Lying flat on the face of a 12 mm motor, this part holds the rear end of a gear shaft at the right distance from the motor's own shaft. From the motor's axis, seen from the motor toward the gears, with x along its two M1.6 holes at x 4.5 and −4.5, the gear shaft's 1.17 mm journal runs at 3.52, 2.29. The motor has a 4 mm boss, 0.7 mm high. A housing in front has 1.15 mm studs, 0.85 mm high, at 3.35, −2.62 and −3.35, 2.62, and its long M1.6 screw passes at x −4.5; an M1.6 x 2.5 countersunk screw with a small 2.4 mm head at x 4.5 may hold this part alone. The gear shaft's shoulder stands 1.1 mm from the motor face. The case leaves a 12.5 mm round with flats at y −4.3 and 4.7. Gear loads are a few newtons at 6,600 rpm; 30,000 a year.

A flat part with six holes, wanted in tens of thousands, is a stamping. Brass C260 strip blanks well and serves directly as the bearing for a steel journal.

The thickness is 1 mm, which leaves 0.1 mm to the shaft's shoulder and covers the motor's boss and the studs. The boss hole is 4.02 mm, close enough to centre the plate on the motor. The 1.2 mm journal hole is drilled in a jig that centres in the boss hole, so the gear centre distance comes from one setting and not from the press tool.

One stud enters a round hole and the other a 1.4 mm slot, so the pair locates the housing without binding. The hole at x 4.5 is countersunk on the gear side to keep the screw's head out of the way. It holds the plate to the motor while the pinion is pressed on. The outline is a 12.4 mm round with flats at −4.2 and 4.6.

CAD program (build123d, mm):

```python
"""Gear plate, drawn from its gear side at z = 0; the motor's face lies at z = 1."""

from functools import cache
from math import cos, radians, sin
from build123d import *

module = 0.3
pinion_teeth = 8
wheel_teeth = 20
centres = module * (pinion_teeth + wheel_teeth) / 2
lay_angle = 33
journal_d = 1.2
gear_plate_r, gear_plate_t, gear_plate_front, gear_plate_back = 6.2, 1, 4.2, 4.6
pilot_play = 0.02  # on the motor's boss
stud_d = 1.2
stud_slot = 1.4
stud_circle, stud_angle = 8.5, -38
plate_head_d = 2.4
gearbox_clear_d = 1.7
motor_d = 12
motor_boss_d = 4
motor_holes = 9


def polar(r, angle):
    return r * cos(radians(angle)), r * sin(radians(angle))


def corners(x0, x1, y0, y1):
    return [(x0, y0), (x1, y0), (x1, y1), (x0, y1)]


journal_at = polar(centres, lay_angle)
studs_at = [polar(stud_circle / 2, stud_angle + half_turn) for half_turn in (0, 180)]
plate_screw_at, gearbox_screw_at = (motor_holes / 2, 0), (-motor_holes / 2, 0)


def flatted_round(radius):
    """The section of the gearbox: a round between a front and a back flat."""
    with BuildSketch() as s:
        Circle(radius)
        Polygon(*corners(-motor_d, motor_d, -gear_plate_front, gear_plate_back), align=None, mode=Mode.INTERSECT)
    return s.sketch


@cache
def make_gear_plate():
    with BuildPart() as p:
        with BuildSketch() as s:
            add(flatted_round(gear_plate_r))
            fillet(s.vertices().filter_by(lambda v: abs(v.Y) > 1), 0.8)
            Circle((motor_boss_d + pilot_play) / 2, mode=Mode.SUBTRACT)
            with Locations(journal_at):
                Circle(journal_d / 2, mode=Mode.SUBTRACT)
            with Locations(studs_at[0]):
                Circle(stud_d / 2, mode=Mode.SUBTRACT)
            with Locations(studs_at[1]):
                SlotOverall(stud_slot, stud_d, rotation=stud_angle, mode=Mode.SUBTRACT)
            with Locations(gearbox_screw_at):
                Circle(gearbox_clear_d / 2, mode=Mode.SUBTRACT)
        extrude(amount=gear_plate_t)
        with Locations(Plane(plate_screw_at, x_dir=(1, 0, 0), z_dir=(0, 0, -1))):
            CounterSinkHole(gearbox_clear_d / 2, plate_head_d / 2, counter_sink_angle=90)
    return p.part


result = make_gear_plate()
```
